The tail wheels of a tracked pool robot turn on fixed plastic stubs. Design the bearing between them; it runs under water, with no grease and some fine sand.

Measure from the wheel's inner plane, outward along the axle. The stub is 24.6 mm in diameter at 0 and tapers 0.6° per side to its end at 26.4 mm. A shoulder of the side frame, 29.6 mm across, stands at -1.6 mm. A cap closes the stub's end at 26.4 mm. The acetal wheel has a hub from 2 to 26 mm with a 30.44 mm bore, which narrows outward by 0.6° per side; its inner face must not rub on the frame.

The wheel turns at 24 rpm. When the drive is blocked it presses with 500 N, standing still. Two per robot, 40,000 a year.

HDPE takes up almost no water, so the running clearance stays as moulded, and it slides well on wet acetal. The load is mild: 500 N over 30 x 24 mm is 0.7 MPa, and only at standstill.

The sleeve is about 2.6 mm thick. Bore and outside both taper, following stub and wheel, which also gives the draft for a simple two-plate mould. It has about 0.14 mm of room per side on the stub and 0.23 mm in the wheel, enough for water to get in.

A 36 mm flange stands against the frame's shoulder and fills the space from -1.6 to 1.7 mm. The wheel's hub therefore runs against HDPE and not against the frame. The sleeve ends at 26.0 mm, 0.4 mm short of the cap, so tightening the cap can't clamp it. The mould parts at the flange, away from the running faces.

The part in build123d (millimetres):

```python
"""Wheel bush."""

import math
from build123d import *

TRACK_X = 164
HUB_D, STUB_D, STUB_END = 30, 24.6, 190.4  # the tail wheel's bush, and the stub that it sits on


def tan(degrees):
    return math.tan(math.radians(degrees))


class Turned(BasePartObject):
    """A profile of (radius, z), revolved about z."""

    def __init__(self, *profile, mode=Mode.ADD):
        super().__init__(Solid.revolve(Face(Wire.make_polygon([(r, 0, z) for r, z in profile])), 360, Axis.Z), mode=mode)


top, less = STUB_END - TRACK_X - 0.4, (STUB_END - TRACK_X) * tan(0.6)
with BuildPart() as bush:
    Turned((STUB_D / 2 + 0.5, -1.6), (18, -1.6), (18, -0.6), (17.6, 1.7), (HUB_D / 2, 1.7), (HUB_D / 2 - less + 0.02, top - 0.6), (HUB_D / 2 - less - 0.6, top), (STUB_D / 2 + 0.14 - less, top), (STUB_D / 2 + 0.15, -1.1))

result = bush.part
```
